At the front of a small geared drive, this piece passes 80 N m from the gear set's hub to a crank. Take the face on which the crank sits as datum and measure inward. A lip seal with a 40 mm bore runs on the piece between 7 and 11. A crossed-roller bearing's inner ring, 30 bore and 10 wide, starts at 11.5; the hub fills it from behind as far as 16.5, and the ring must end up clamped between hub and this piece. The crank has a 10 mm centring bore. Four M5 screws and two 4 mm dowels, all on a 22 circle, run from the crank to the hub. A 3 mm sensing rod on the axis turns with the output, and its front end lies 0.5 ahead of the datum. The drive works outdoors. We need 160 a year.

Seal, bearing and crank all run on the drive's axis, so this is a turned piece, in 7075. The front is 40 mm across for the seal's lip. Plain 7075 is too soft for that: outdoors, grit under the lip soon wears a groove, and the seal leaks. So I have the 40 mm track hard anodised, 0.05 mm thick, and polished to Ra 0.4. Half of the coating's thickness grows outward, so the track is turned to 39.95 and ends at 40. The 10 mm pilot, the 30 mm seat and the holes are masked; the coating would make the pilot too big for the crank's bore. Behind the seal it steps down to 30 and enters the bearing; the step bears on the inner ring. I stop the rear end 0.2 mm short of the hub, so the M5 screws clamp the ring and not the two end faces.

A 10 mm pilot stands 2 mm proud and centres the crank. The dowels pass straight through, so the torque goes from hub to crank: 80 N m on a 22 circle is 3.6 kN on each. The screw holes leave 1.25 mm of wall at the 30 mm step, which is thin, but the bearing's ring surrounds it there. The rod's hole is blind, and its floor sets how far the rod reaches.

The part in CadQuery (millimetres):

```python
"""Ankle output flange. Z runs along the drive's axis toward the crank; the face on which the crank sits, the brief's datum, is at Z = 8."""

import cadquery as cq

SLIP = 0.04
LEAD_IN = 0.4
CLEARANCE = {2: 2.3, 2.5: 2.9, 3: 3.4, 4: 4.5, 5: 5.5, 6: 6.6}
ENCODER_ROD = 3

nose = 8  # output face over mounting face
pilot = 10  # centres the link on the output
output = (4, 22, 5)  # screws: count, circle, thread
dowel = 4
seal = (40, 47, 4)  # bore, outside, width
roller = (30, 55, 10)
lift = 1  # seal and bearing lie so much further forward, the seal within the spigot

z_roller = lift - seal[2] - 0.5
z_gear = z_roller - roller[2]
z_hub = z_gear + roller[2] / 2
floor = z_hub + 0.2

# The seal's track is hard anodised 0.05 thick and polished to Ra 0.4, and drawn at its finished size; pilot, bearing seat and holes are masked
track = (
    cq.Workplane("XY", origin=(0, 0, z_roller))
    .circle(seal[0] / 2)
    .extrude(nose - z_roller)
    .faces(">Z").edges().chamfer(0.5)
    .faces("<Z").edges().chamfer(0.3)
)
bearing_seat = (
    cq.Workplane("XY", origin=(0, 0, floor))
    .circle((roller[0] + 0.01) / 2)
    .extrude(z_roller - floor)
    .faces("<Z").edges().chamfer(0.3)
)
spigot = (
    cq.Workplane("XY", origin=(0, 0, nose))
    .circle((pilot - SLIP) / 2)
    .extrude(2)
    .faces(">Z").edges().chamfer(LEAD_IN)
)
body = track.union(bearing_seat).union(spigot)

# the encoder rod stands on its floor, which sets the magnet's gap
body = (
    body.faces("<Z").workplane(origin=(0, 0, floor))
    .hole(ENCODER_ROD + 0.05, nose + 0.5 - floor)
    .faces("<Z").edges(cq.selectors.RadiusNthSelector(0)).chamfer(LEAD_IN)
)

screw_holes = (
    cq.Workplane("XY", origin=(0, 0, nose))
    .polarArray(output[1] / 2, 180 / output[0], 360, output[0])
    .circle(CLEARANCE[output[2]] / 2)
    .extrude(-30)
)
dowel_holes = (
    cq.Workplane("XY", origin=(0, 0, nose))
    .polarArray(output[1] / 2, 0, 360, 2)
    .circle(dowel / 2)
    .extrude(-30)
)

result = body.cut(screw_holes).cut(dowel_holes)
```
